Two 18650 cells power a classroom robot car. They lie side by side across its tail and are taken out for charging after every lesson.

Datum: midway between two standoff tops, M3 threads, 29 mm apart across the car.
- Cells: Ø18.0 to 18.6, 65 mm long, in series, so they lie in opposite directions.
- Contacts: Ø10 discs, 0.3 mm thick, held at the cells' axes by Ø3 eyelets. With cell, spring and eyelet head, each row is 72 mm long. The spring presses with 8 N.
- Two 1.6 mm leads start at the outer lower corner of each bay at one end and leave downward. At the other end a link, 10 mm wide and 0.3 mm thick, joins both bays' contacts across the middle.
- The deck is 100 mm wide. An antenna stands above, its back 21.2 mm ahead of the datum, so cells must lift straight up.
- The cells stay in when the car is upside down, and come out by finger.
- 3,000 a year.

Catches, ramps and lead openings all come from one ABS mould whose lower half reaches up through the floor.

The tray is 76 × 42 mm with 2 mm end walls, which leaves the 72 mm that the contacts need. The bays are 20.1 mm apart, so an 18.4 mm front cell passes the antenna by 2 mm.

The screws have to sit between the cells. At the bosses' height, 4.2 mm, the round cells leave 4.8 mm each side of the middle, just enough for Ø9 bosses with countersunk M3 heads sunk 0.6 mm. The divider is cut away for 37 mm above them, which gives the hex key its way in.

Four catches on the side walls leave 17.6 mm to the divider. Even an 18.0 mm cell has to snap past them, so it stays in when the car is turned over. To get it out, a deep notch lets a finger under the rear cell, and the divider's gap then does the same for the front one. A ramp above each plus contact guides the cell onto its eyelet against the spring.

The cells lie in opposite directions and are put back after every lesson, and a plain floor wouldn't show which way each one goes. So each bay's floor has a + at its eyelet end and a − at its spring end, 5 mm across and sunk 0.3 mm so that the cell still lies flat. The marks are centred 24 mm from the tray's middle and end at 26.5 mm. In an empty bay the spring is 8 mm long and reaches in to 27.7 mm, so it doesn't hide them.

The model, in CadQuery:

```python
"""Battery tray."""

import math
import cadquery as cq

SIDES = (1, -1)
DRAFT = 0.6
SLOPE = math.tan(math.radians(DRAFT))
M3_CLEAR = 3.3
TRAY_L, TRAY_W, TRAY_H, TRAY_FLOOR, TRAY_WALL, TRAY_END, TRAY_DIVIDER = 76, 42, 21, 2.6, 1.5, 2, 1.2
TRAY_Y, TRAY_SCREW_PITCH = 65.2, 29  # on the deck's rearmost pair of holes 29 apart, so that both cells lift out behind the antenna
TRAY_SIDE_H, TRAY_END_R, TRAY_NOTCH, TRAY_SLIT = 17.5, 7, (23, 6), 1.4
TRAY_BOSS_D, TRAY_BOSS_H, CSK_D, CSK_SUNK = 9, 4.2, 6.8, 0.6  # seats for ISO 10642 M3 heads, between the cells
FINGER_SILL = 4.2  # the rear notch lets a finger under the rear cell
DIVIDER_GAP = 37  # the way to both screws, and for a finger under the front cell
CELL_D = 18.4
CELL_PITCH = 20.1
CELL_H = TRAY_FLOOR + CELL_D / 2
CATCH_PITCH, CATCH_L, CATCH_OUT, CATCH_H, CATCH_WINDOW = 48, 6, 1.4, 16.3, 3.2  # leave 17.6 to the divider, and so keep cells of 18.0 to 18.6 in
CONTACT_T, CONTACT_W, CONTACT_HOLE = 0.3, 10, 3.1  # contacts
TAG_L = 10.8
TAG_TURN = 135
LEAD_WINDOW, LEAD_WINDOW_H, TAG_RELIEF = (3.4, 3.4), 6, 0.8  # the lead's way through the floor, and room behind the eye
EYELET_RECESS = (7, 0.8)
RAMP_W, RAMP_OUT, RAMP_FOOT = 5, 0.7, CELL_H + CONTACT_W / 2 + 0.3  # leads the cell onto each plus contact, whose domed head stands 0.3 higher
CONTACT_X = TRAY_L / 2 - TRAY_END - CONTACT_T
MARK_X, MARK_L, MARK_W, MARK_DEPTH = 24, 5, 1, 0.3  # polarity marks, where an empty bay's spring doesn't hide them


def row(count, pitch):
    """Evenly spaced places about a middle, for screws, cells and catches."""
    return [(k - (count - 1) / 2) * pitch for k in range(count)]


DECK_TRAY_HOLES = [(x, TRAY_Y) for x in row(2, TRAY_SCREW_PITCH)]
CELL_YS = row(2, CELL_PITCH)
PLUS_ENDS = list(zip(SIDES, CELL_YS))  # the end and the bay of each plus contact
TAG_EYE_Y = CELL_PITCH / 2 + TAG_L * math.sin(math.radians(TAG_TURN))


def catch_windows():
    """Room under the catches, which the mould's lower half forms through the floor."""
    wall = TRAY_W / 2 - TRAY_WALL
    outline = [(wall - CATCH_WINDOW, 0), (wall + 0.3, 0), (wall + (CATCH_H - TRAY_FLOOR) * SLOPE, CATCH_H - 1.5), (wall - CATCH_OUT, CATCH_H), (wall - CATCH_WINDOW + 0.8, CATCH_H)]
    windows = cq.Workplane("YZ")
    for s in SIDES:
        windows = windows.polyline([(s * y, z) for y, z in outline]).close()
    windows = windows.extrude(TRAY_L / 2, both=True)

    foot = (CATCH_L + 1.8) / 2
    top = foot - CATCH_H / math.tan(math.radians(86.5))
    sides = cq.Workplane("XZ")
    for x in row(2, CATCH_PITCH):
        sides = sides.polyline([(x - foot, 0), (x + foot, 0), (x + top, CATCH_H), (x - top, CATCH_H)]).close()
    return windows.intersect(sides.extrude(TRAY_W, both=True))


def end_wall_at(z):
    """x of an end wall's inner face at that height."""
    return TRAY_L / 2 - TRAY_END + (z - TRAY_FLOOR) * SLOPE


def contact_windows():
    """Room under the ramps and round the solder eyes, which the mould's lower half forms through the floor."""
    windows = (
        cq.Workplane("XY")
        .pushPoints([(end_wall_at(TRAY_FLOOR) + TAG_RELIEF - LEAD_WINDOW[0] / 2, s * TAG_EYE_Y) for s in SIDES])
        .rect(*LEAD_WINDOW)
        .extrude(LEAD_WINDOW_H, taper=3)
    )
    for s, y in PLUS_ENDS:
        windows = windows.union(
            cq.Workplane("XY")
            .moveTo(s * (end_wall_at(RAMP_FOOT) + RAMP_FOOT * SLOPE - CATCH_WINDOW / 2), y)
            .rect(CATCH_WINDOW, RAMP_W + 2)
            .workplane(offset=RAMP_FOOT)
            .moveTo(s * (end_wall_at(RAMP_FOOT) - CATCH_WINDOW / 3), y)
            .rect(2 * CATCH_WINDOW / 3, RAMP_W + 0.2)
            .loft(ruled=True)
        )
    return windows


inner_l, inner_w = TRAY_L - 2 * TRAY_END, TRAY_W - 2 * TRAY_WALL
screws = [(x, y - TRAY_Y) for x, y in DECK_TRAY_HOLES]

tray = cq.Workplane("XY").rect(TRAY_L, TRAY_W).extrude(TRAY_H, taper=DRAFT)
tray = tray.cut(
    cq.Workplane("XY", origin=(0, 0, TRAY_FLOOR))
    .rect(inner_l, inner_w)
    .workplane(offset=TRAY_H)
    .rect(inner_l + 2 * TRAY_H * SLOPE, inner_w + 2 * TRAY_H * SLOPE)
    .loft(ruled=True)
)
tray = tray.faces("|Z").faces(">Z[1]").edges().fillet(TRAY_WALL / 3)

# low side walls with a finger notch, and slits beside the ends
lean, low = end_wall_at, TRAY_SIDE_H - TRAY_NOTCH[1]
half = [(TRAY_NOTCH[0] / 2 - 0.2, low), (TRAY_NOTCH[0] / 2, TRAY_SIDE_H), (lean(low) - TRAY_SLIT - 0.2, TRAY_SIDE_H), (lean(low) - TRAY_SLIT, low), (lean(low), low), (lean(TRAY_H + 1), TRAY_H + 1)]
tray = tray.cut(
    cq.Workplane("XZ").polyline(half + [(-x, z) for x, z in half[::-1]]).close().extrude(TRAY_W, both=True)
)
tray = tray.edges("|X").edges(">Z").fillet(TRAY_END_R)

# the rear notch goes deeper
half = [(TRAY_NOTCH[0] / 2 - 0.5, FINGER_SILL), (TRAY_NOTCH[0] / 2 - 0.2, low)]
tray = tray.cut(
    cq.Workplane("XZ").polyline(half + [(-x, z) for x, z in half[::-1]]).close().extrude(-TRAY_W)
)

# divider; it stops short of the contact link
tray = tray.union(
    cq.Workplane("XY", origin=(1.5, 0, TRAY_FLOOR))
    .rect(inner_l - 1, TRAY_DIVIDER)
    .extrude(TRAY_SIDE_H - TRAY_FLOOR, taper=DRAFT)
)
tray = tray.cut(
    cq.Workplane("XY", origin=(0, 0, TRAY_BOSS_H))
    .rect(DIVIDER_GAP, 2 * TRAY_DIVIDER)
    .extrude(TRAY_H, taper=-1)
)

# screw bosses
boss_h = TRAY_BOSS_H - TRAY_FLOOR
tray = tray.union(
    cq.Workplane("XY", origin=(0, 0, TRAY_FLOOR))
    .pushPoints(screws)
    .circle(TRAY_BOSS_D / 2 + boss_h * math.tan(math.radians(5)))
    .extrude(boss_h, taper=5)
)

for s, y in PLUS_ENDS:  # ramps
    face, back = CONTACT_X - RAMP_OUT, end_wall_at(TRAY_H) + 0.3
    outline = [(face - SLOPE, RAMP_FOOT - 0.5), (back, RAMP_FOOT - 0.5), (back, TRAY_H), (end_wall_at(TRAY_H), TRAY_H), (face, RAMP_FOOT + 0.5)]
    tray = tray.union(
        cq.Workplane("XZ", origin=(0, y, 0))
        .polyline([(s * x, z) for x, z in outline])
        .close()
        .extrude(RAMP_W / 2, both=True)
    )
tray = tray.cut(contact_windows())

for x in row(2, CATCH_PITCH):  # catches over the cells
    outline = [(0.4, CATCH_H - 2), (0.4, TRAY_SIDE_H), (-0.4, TRAY_SIDE_H), (-CATCH_OUT, CATCH_H + 0.4), (-CATCH_OUT, CATCH_H - 2)]
    catches = cq.Workplane("YZ", origin=(x, 0, 0))
    for s in SIDES:
        catches = catches.polyline([(s * (inner_w / 2 + y), z) for y, z in outline]).close()
    tray = tray.union(catches.extrude(CATCH_L / 2 - 0.1, both=True))
tray = tray.cut(catch_windows())

head = cq.Solid.makeCone(CSK_D / 2, CSK_D / 2 + 0.1, CSK_SUNK)
tray = (
    tray.copyWorkplane(cq.Workplane("XY", origin=(0, 0, TRAY_BOSS_H - CSK_SUNK)))
    .pushPoints(screws)
    .cutEach(lambda loc: head.moved(loc), True)
    .pushPoints(screws)
    .cskHole(M3_CLEAR, CSK_D, 90, depth=TRAY_BOSS_H)
)

for s in SIDES:  # eyelet holes in round recesses
    end = cq.Plane(origin=(s * TRAY_L / 2, 0, CELL_H), xDir=(0, 1, 0), normal=(s, 0, 0))
    tray = (
        tray.copyWorkplane(cq.Workplane(end))
        .pushPoints([(y, 0) for y in CELL_YS])
        .cboreHole(CONTACT_HOLE, EYELET_RECESS[0], EYELET_RECESS[1], depth=TRAY_END + 0.5)
    )

for places, size in (([(s * MARK_X, y) for s in SIDES for y in CELL_YS], (MARK_L, MARK_W)),  # a minus at both ends of each bay
                     ([(s * MARK_X, y) for s, y in PLUS_ENDS], (MARK_W, MARK_L))):  # a stroke across it makes the plus
    marks = cq.Workplane("XY").pushPoints(places).rect(*size).extrude(MARK_DEPTH, taper=5)
    tray = tray.cut(marks.mirror("XY").translate((0, 0, TRAY_FLOOR)))

result = tray
```
